The base of a pull-out waste drawer carries two bins in line, each 132 x 305 mm and 560 mm tall, beside a 112 mm bottle and a 4 mm brace: up to 10 kg, drawn out by 550 mm. It hangs between two ball slides, 650 mm long, whose faces are 262 mm apart and take M4 screws 40, 325 and 610 mm from their front ends. The slides' axis runs 46 mm above a fixed sheet. Three steel parts are fixed to it: the brace on its floor, a post inside the front, which reaches down to 15 mm below the axis, and a 12 mm guard tube outside the left wall, which ends 45 mm above it. Users pull at the guard with up to 60 N. Indoor use, 150 a year.

I fold the tray from one 2 mm steel sheet with four walls. Steel lets post, brace and guard be welded straight on, and the whole drawer is then powder coated together.

The slides fix the width at 262 mm. Inside, 258 mm hold the bin, brace and bottle, 132 + 4 + 112 = 248 mm, with 10 mm left for gaps. The length of 635 mm takes both bins, 610 mm, with 21 mm to spare between the end walls.

The floor's underside lies 30 mm below the slides' axis, 16 mm clear of the fixed sheet, so the bins stand low. The walls are 125 mm high. That keeps the feet of the tall bins in place, and gives the guard 50 mm and the post 110 mm of wall to be welded to.

Three 4.5 mm holes a side take the slide screws.

The part in CadQuery (millimetres):

```python
"""Waste tray.

Its front faces -Y, flush with the slides' front ends. The origin lies 165 mm below the slides' axis.
The screw holes are counted from the slides' rear ends, at SLIDE_Y; their pattern is the same from either end.
"""

import cadquery as cq

SKIN = 2
DRAWER_SLIDE_HOLES = (40, 325, 610)
TRAY_X, TRAY_Y, TRAY_Z, TRAY_HIGH, SLIDE_Y, SLIDE_Z = (-201, 61), (-335, 300), 135, 125, 315, 165
CLEARANCE = 4.5  # for M4 screws
RELIEF = 2 * SKIN + 1  # from the tray's corners to the ends of the flanges


def inset(span, by):
    """The span made shorter at both ends."""
    return span[0] + by, span[1] - by


def block(xs, ys, bottom, bends, radius):
    """Block up to the tray's rim, with its bottom edges along the bends rounded."""
    return (
        cq.Workplane("XY", origin=(xs[0], ys[0], bottom))
        .box(xs[1] - xs[0], ys[1] - ys[0], TRAY_Z + TRAY_HIGH - bottom, centered=False)
        .edges(f"<Z and {bends}")
        .fillet(radius)
    )


# sheet with the flanges at -x and +x
ys = inset(TRAY_Y, RELIEF)
side_flanges = block(TRAY_X, ys, TRAY_Z, "|Y", 2 * SKIN).cut(
    block(inset(TRAY_X, SKIN), ys, TRAY_Z + SKIN, "|Y", SKIN)
)

# sheet with the flanges at -y and +y
xs = inset(TRAY_X, RELIEF)
end_flanges = block(xs, TRAY_Y, TRAY_Z, "|X", 2 * SKIN).cut(
    block(xs, inset(TRAY_Y, SKIN), TRAY_Z + SKIN, "|X", SKIN)
)

# screw holes for the drawer slides, through both sides
screw_holes = (
    cq.Workplane("YZ", origin=(TRAY_X[0] - 1, 0, 0))
    .pushPoints([(SLIDE_Y - hole, SLIDE_Z) for hole in DRAWER_SLIDE_HOLES])
    .circle(CLEARANCE / 2)
    .extrude(TRAY_X[1] - TRAY_X[0] + 2)
)

tray = side_flanges.union(end_flanges).cut(screw_holes)

result = tray
```
